The rear end of a manipulator's horizontal forearm is an open square steel tube, 90 × 90 mm with a 4 mm wall and corners of 8 mm radius. It needs closing against foundry dust. The tube warms and cools beside a furnace, so the air inside must be able to breathe, and water must not stand more than 10 mm deep. Nothing is attached to this end, and it carries no load. One goes on each machine, 25 a year.

With no load to carry, the cap only has to match the tube. It is laser-cut from 4 mm S355, the same steel and thickness as the wall, so both sides of the weld heat alike.

Its outline is the tube's own, 90 mm square with 8 mm corners. Plate and tube finish flush, and nothing stands out to catch a sleeve or a hose.

One 5 mm hole lets the tube breathe. It sits on the middle line, 12 mm above the underside, so its lower edge is 5.5 mm above the tube's inner floor: water can't stand deeper than that. Lower still, the hole would run into the weld. It comes from the same laser cut, so the piece needs no other operation.

The model, in build123d:

```python
"""Forearm cap."""

from build123d import *

FOREARM_TUBE = (90, 90, 4, 8)
END_CAP_T = 4
VENT = 5
MIDDLE = [(0, 0)]


def rounded(length, width, r, at=(0, 0), plane=Plane.XY):
    with BuildSketch(plane) as sketch:
        with Locations(at):
            RectangleRounded(length, width, r)
    return sketch.sketch


def holes(d, points=MIDDLE, plane=Plane.XY, depth=None):
    with Locations(plane), Locations(*points):
        Hole(d / 2, depth)


tube = FOREARM_TUBE
t = END_CAP_T
openings = [(VENT, (0, 12 - FOREARM_TUBE[1] / 2))]

with BuildPart() as p:
    extrude(rounded(tube[0], tube[1], tube[3]), t)
    for d, at in openings:
        holes(d, [at])

result = p.part
```
